Three parallel rods stick out over the bow of an underwater vehicle, and this bracket has to hold them and stop them sliding. The middle rod is 8 mm across, the outer two 6 mm, 23 mm either side, all at one height. Take the middle rod's axis as the datum.

The bracket stands on a flat plastic beam 22 mm below that axis. The beam is 10 mm thick and has two 4.5 mm holes, 12 mm either side of the centre, for screws from below. A second bracket, 35 mm farther aft, only supports the rods' ends. A load of 1 N hangs on the rods 131 mm ahead of this bracket. The rods must come out for transport with a hexagon key from above. Fresh water; two a year.

The load is small: the bracket carries 1 × (131 + 35) / 35 = 4.7 N. What sets the shape is room for threads, so I mill a T from 10 mm 6061-T6, where they hold well.

The crossbar is 15 mm high and reaches 9 mm above the rods' axis. Holes of 8.2 and 6.2 mm, chamfered where the rods enter, give 0.2 mm of play. Over each rod an M4 thread runs down from the top edge for a set screw. At least 4.9 mm of metal lies above each hole, about the length of an M4 × 5 screw.

The foot is 40 mm wide and has two blind M4 threads, 9.5 mm deep. M4 × 16 screws through the beam use 6 mm of them. The drilled holes end more than 5 mm below the middle rod's hole.

The crossbar is 120 mm wide, more than the rods need.

CAD program (build123d, mm):

```python
"""Boom yoke. y is up; the middle rod's axis is x = y = 0, and the rods enter at the face on z = 0."""

from build123d import *

PITCH = {2.5: 0.45, 3: 0.5, 4: 0.7, 5: 0.8}  # ISO 261 coarse threads
RUN_OUT = 3  # drilled beyond a blind thread
METAL_THREAD = 9.5
LEAD_IN = 0.5
DECK_Z, DECK_T = 230, 5
DECK_TOP = DECK_Z + DECK_T
HULL_Z = DECK_Z - 47
BAND_D = 164
ARCH_WEB = 8
ARCH_R = BAND_D / 2 + ARCH_WEB
SPINE_Z = HULL_Z + ARCH_R
SPINE_T = 10
SPINE_TOP = SPINE_Z + SPINE_T
BOOM_Z = DECK_TOP + 70
BOOM_Y = 23
BOOM_D = 8
STAY_D = 6
YOKE_W = 120
YOKE_T = 10
YOKE_TOP = BOOM_Z + 9
YOKE_BAR_H = 15
YOKE_FOOT_W = 40
YOKE_SCREW_Y = 12
DOWN = (Align.CENTER, Align.CENTER, Align.MAX)
SIDES = (1, -1)


def facing(origin, normal):
    """A place on a face, with z out of the metal."""
    return Plane(origin, z_dir=normal).location


def bore(d, depth):
    Cylinder(d / 2, depth, align=DOWN, mode=Mode.SUBTRACT)


def blind_thread(m, depth):
    bore(m, depth)
    bore(m - PITCH[m], depth + RUN_OUT)


def led_in(d, depth, lead=LEAD_IN):
    """A bore with a chamfered mouth."""
    bore(d, depth)
    Cone(d / 2, d / 2 + lead, lead, align=DOWN, mode=Mode.SUBTRACT)


BOOM_RODS = ((BOOM_Y, STAY_D), (0, BOOM_D), (-BOOM_Y, STAY_D))
ROD_PLAY = 0.2


def rod_holes(top, thickness, clamped, mouth):
    """Holes for the three rods, at y = 0 in a plate that stands on z = 0; the rods go in at z = mouth."""
    for x, d in BOOM_RODS:
        with Locations(facing((x, 0, mouth), (0, 0, 1 if mouth else -1))):
            led_in(d + ROD_PLAY, thickness)
        if clamped:
            with Locations(facing((x, top, thickness / 2), (0, 1, 0))):
                bore(4, top)


width = YOKE_W
clamped = True

top, foot = YOKE_TOP - BOOM_Z, SPINE_TOP - BOOM_Z
half = [(YOKE_FOOT_W / 2, foot), (YOKE_FOOT_W / 2, top - YOKE_BAR_H), (width / 2, top - YOKE_BAR_H), (width / 2, top)]
with BuildPart() as bracket:
    with BuildSketch() as face:
        Polygon(*half, *((-x, y) for x, y in reversed(half)), align=None)
        fillet([v for v in face.vertices() if v.Y > foot + 1], 5)
    extrude(amount=YOKE_T)
    rod_holes(top, YOKE_T, clamped, 0)
    with Locations(*(facing((s * YOKE_SCREW_Y, foot, YOKE_T / 2), (0, -1, 0)) for s in SIDES)):
        blind_thread(4, METAL_THREAD)

result = bracket.part
```
